- Holds a model aeroplane's autopilot board level and square, because its gyro measures from there.
- Board: 36 x 36 x 1.2 mm, corners of radius 3, with 2.4 holes on a 30.5 square. Solder pins stand 2 below it. Fitted, it weighs under 10 g.
- Pocket in the foam floor: 36.3 square, corners of radius 3, 2.2 deep.
- Double-sided foam tape, 34 x 34 x 1, covers the pocket's floor. Its top is the datum.
- The board's underside may lie up to 10 above the datum.
- Plugs are pressed into the board from above.
- Error in heading: one degree at most.
- 20,000 a year; every gram counts.

The heading comes from the fit: a 36 plate with corners of radius 3 can turn 0.3 / 30 rad in a 36.3 pocket, just under 0.6 degrees. The board's 2.4 holes leave 0.1 round the 2.2 screws, 21.6 from its middle, so it can turn another 0.1 / 21.6 rad, or 0.27 degrees. Together that is about 0.84, within the one degree allowed. The plate is 1.2 thick, so on its tape it ends level with the floor around it.

Four posts, 4.6 across at the foot, carry the board at 6.6. That height takes a 2.2 x 6.5 tapping screw, which reaches 5.3 into the post, and leaves 3.4 under the solder pins. The posts stand at the corners, so they back up the board when plugs go in.

Four slots, 20 x 5, save about half a gram, and some 770 mm² still rests on the tape. It is moulded in ABS, which takes tapping screws. The posts have 1 degree of draft, and their bores taper too, with a small lead-in for the screw.

The part in FreeCAD (millimetres):

```python
"""Autopilot support."""

import math

import FreeCAD as App
import Part
from FreeCAD import Vector

SCREW_PILOT = 1.8
BOARD = 36
BOARD_R = 3
BOARD_HOLES = 30.5
TRAY_T = 1.2
TRAY_POST_D = 4.6
TRAY_H = 6.6

SLOT_L = 20
SLOT_W = 5
SLOT_POS = 12.5

# Board plate with rounded corners
plate = Part.makeBox(BOARD, BOARD, TRAY_T, Vector(-BOARD / 2, -BOARD / 2, 0))
corners = [e for e in plate.Edges if e.BoundBox.ZLength > TRAY_T / 2]
plate = plate.makeFillet(BOARD_R, corners)

# One slot along each side
r = SLOT_W / 2
y = SLOT_L / 2 - r
x0, x1 = SLOT_POS - r, SLOT_POS + r
outline = Part.Wire([
    Part.LineSegment(Vector(x1, -y, 0), Vector(x1, y, 0)).toShape(),
    Part.Arc(Vector(x1, y, 0), Vector(SLOT_POS, y + r, 0), Vector(x0, y, 0)).toShape(),
    Part.LineSegment(Vector(x0, y, 0), Vector(x0, -y, 0)).toShape(),
    Part.Arc(Vector(x0, -y, 0), Vector(SLOT_POS, -y - r, 0), Vector(x1, -y, 0)).toShape(),
])
slot = Part.Face(outline).extrude(Vector(0, 0, TRAY_T))
slots = [slot.rotated(Vector(0, 0, 0), Vector(0, 0, 1), 90 * i) for i in range(4)]
plate = plate.cut(slots)

# Tapered posts, screw pilots and their lead-ins
post_h = TRAY_H - TRAY_T
post_top_r = TRAY_POST_D / 2 - post_h * math.tan(math.radians(1))
pilot_top_r = SCREW_PILOT / 2 + 0.03
pilot_bottom_r = pilot_top_r - TRAY_H * math.tan(math.radians(0.7))

posts = []
holes = []
for px in (-BOARD_HOLES / 2, BOARD_HOLES / 2):
    for py in (-BOARD_HOLES / 2, BOARD_HOLES / 2):
        posts.append(Part.makeCone(TRAY_POST_D / 2, post_top_r, post_h, Vector(px, py, TRAY_T)))
        holes.append(Part.makeCone(pilot_bottom_r, pilot_top_r, TRAY_H, Vector(px, py, 0)))
        holes.append(Part.makeCone(SCREW_PILOT / 2 - 0.1, SCREW_PILOT / 2 + 0.3, 0.4,
                                   Vector(px, py, TRAY_H - 0.4)))

support = plate.multiFuse(posts).removeSplitter()
for hole in holes:
    support = support.cut(hole)

result = support.removeSplitter()
Part.show(result)
```
